The job is to join a cable's conductor to a contact rod that stands at right angles to it, inside a rubber connector.

Datum: the rod's axis crosses the cable's axis.
- Conductor: 70 mm² stranded copper, up to 11 mm across, crimped on in the field.
- Rod: 12.7 mm across, with a 3/8-16 UNC stud. Its shoulder lands 6 mm from the cable's axis. The stud is threaded from 2.5 to 13 mm beyond the shoulder and is tightened to 13.5 N m.
- Rubber bore round the part: 16.4 mm, which must grip it. The bore is closed 10 mm above the rod's axis; end no lower than 80 mm below it.
- 200 A continuous; 10 kA for 0.17 s.
- Yearly quantity 50,000.

Copper to copper needs no bimetal joint, so the lug is ETP copper, turned from 17 mm bar and tinned. That diameter fills the rubber bore with 0.3 mm of grip a side.

The barrel is drilled 11.5 mm across and 50 mm deep for the conductor. Its wall has 123 mm² of copper, or 1.6 A/mm² at 200 A. The whole lug is 82 mm long, from 10 mm above the rod's axis to 72 mm below.

A flat is milled 6 mm from the axis, 22 mm down from the top, so the rod's shoulder has a square seat that carries current as well as clamping force. The tapped hole runs right through, 14.5 mm, and engages all 10.5 mm of the stud's thread. About 6.5 mm of solid copper remains between the drill's point and the foot of the flat. The ends are chamfered by 1 mm.

The part in build123d (millimetres):

```python
"""Lug."""

from build123d import *

LUG_D, LUG_L, LUG_TOP, LUG_CHAMFER = 17, 82, 10, 1
SEAT_X, SEAT_L, SEAT_FILLET = -6, 22, 3
CONDUCTOR_D, CONDUCTOR_L, FLARE = 11.5, 50, 1
THREAD_D = 9.525
DRILL_POINT = 0.3  # cone of a 118 degree drill, in diameters


def outline(*corners):
    """A closed figure through corners: (u, v), or (u, v, fillet)."""
    with BuildSketch() as figure:
        with BuildLine():
            Polyline([corner[:2] for corner in corners], close=True)
        make_face()
        for u, v, radius in (corner for corner in corners if len(corner) == 3):
            fillet(figure.vertices().sort_by_distance((u, v, 0))[0], radius)
    return figure.sketch


def spun(axis, *corners):
    """A round body about axis, from the corners (along, radius) of its half section."""
    with BuildPart() as body:
        with BuildSketch(Plane(axis.position, x_dir=axis.direction, z_dir=(0, -1, 0))):
            add(outline(*corners))
        revolve(axis=axis)
    return body.part


end_z, outer_r, bore_r = LUG_TOP - LUG_L, LUG_D / 2, CONDUCTOR_D / 2
with BuildPart() as lug:
    add(spun(Axis.Z, (LUG_TOP, 0), (LUG_TOP, outer_r - LUG_CHAMFER), (LUG_TOP - LUG_CHAMFER, outer_r), (end_z + LUG_CHAMFER, outer_r),
             (end_z, outer_r - LUG_CHAMFER), (end_z, bore_r + FLARE), (end_z + FLARE, bore_r), (end_z + CONDUCTOR_L, bore_r),
             (end_z + CONDUCTOR_L + DRILL_POINT * CONDUCTOR_D, 0)))
    with BuildSketch(Plane.XZ), Locations((SEAT_X - outer_r, LUG_TOP)):
        RectangleRounded(LUG_D, 2 * SEAT_L, SEAT_FILLET)
    extrude(amount=LUG_D, both=True, mode=Mode.SUBTRACT)
    with Locations(Plane.YZ):
        Hole(THREAD_D / 2)

result = lug.part
```
